- Leads meltwater out of the cold pot of a freeze dryer, through its insulation, to a hose.
- Datum: the drain hole in the pot's floor, z = 0 at the floor's inner face, x positive to the right; mm.
- Pot floor: 1.5 thick, level at the drain, hole 10.3; the joint must be vacuum-tight.
- Foam surrounds the pipe down to z -43.
- Hose: bore 9, stretched over the pipe's end and clamped on 18 of its length. The end is at x -100, z -72.4, and points left with a fall of 2°.
- The hose goes on to a valve with a 5 bore, its axis at z -75. No water may stand in the pipe.
- Full vacuum inside while the machine runs; -55 °C at the pot.
- Quantity: 300 a year.

The water needs a way down and then sideways without a low spot. One bent tube does that with a single weld, at the pot. It is 304, like the floor it is welded to, 10 mm outside with a 1.5 mm wall.

The bore is 7 mm. The valve's 5 mm stays the narrowest place, so the pipe doesn't slow the draining.

The first leg drops straight through the foam. The bend starts 45 mm below the floor, just under the foam's lower face, and has a radius of 25 mm. It turns 88° instead of 90°, which gives the second leg its 2° of fall, or 3.5 mm in 100 mm.

About 76 mm of that leg is straight. The hose and its clamp take 18 mm at the end, well away from the bend. The plain 10 mm outside stretches the 9 mm hose by 1 mm.

The model, in FreeCAD:

```python
"""Drain stub, drawn at its height in the machine: the brief's z = 0 is at z = DISH_Z = 495 here."""

import FreeCAD as App
import Part
from FreeCAD import Vector
from math import radians, sin, tan

POT_Z = 525
DISH_H = 30
STUB_WALL = 1.5
DRAIN_D = 10
DRAIN_BEND = 25
DRAIN_FALL = 2
DRAIN_END_X = -100
DRAIN_LEVEL_X = -175
DISH_Z = POT_Z - DISH_H
VALVE_Z = 420


def run(points, radius):
    start, corner, end = points
    back = (start - corner).normalize()
    ahead = (end - corner).normalize()
    inward = (back + ahead).normalize()
    half = back.getAngle(ahead) / 2
    setback = radius / tan(half)
    bend_start = corner + back * setback
    bend_mid = corner + inward * (radius / sin(half) - radius)
    bend_end = corner + ahead * setback
    return Part.Wire([
        Part.makeLine(start, bend_start),
        Part.Arc(bend_start, bend_mid, bend_end).toShape(),
        Part.makeLine(bend_end, end),
    ])


def on_drain(x):
    """A point of the drain, which falls all the way to the valve."""
    return Vector(x, 0, VALVE_Z + (x - DRAIN_LEVEL_X) * tan(radians(DRAIN_FALL)))


DRAIN_RUN = [Vector(0, 0, DISH_Z), on_drain(0), on_drain(DRAIN_END_X)]
path = run(DRAIN_RUN, DRAIN_BEND)
d = DRAIN_D
wall = STUB_WALL


def rod(radius):
    """A solid round bar along the path."""
    profile = Part.Wire([Part.makeCircle(radius, DRAIN_RUN[0], Vector(0, 0, -1))])
    return path.makePipeShell([profile], True, False)


piece = rod(d / 2).cut(rod(d / 2 - wall))

result = piece
Part.show(result)
```
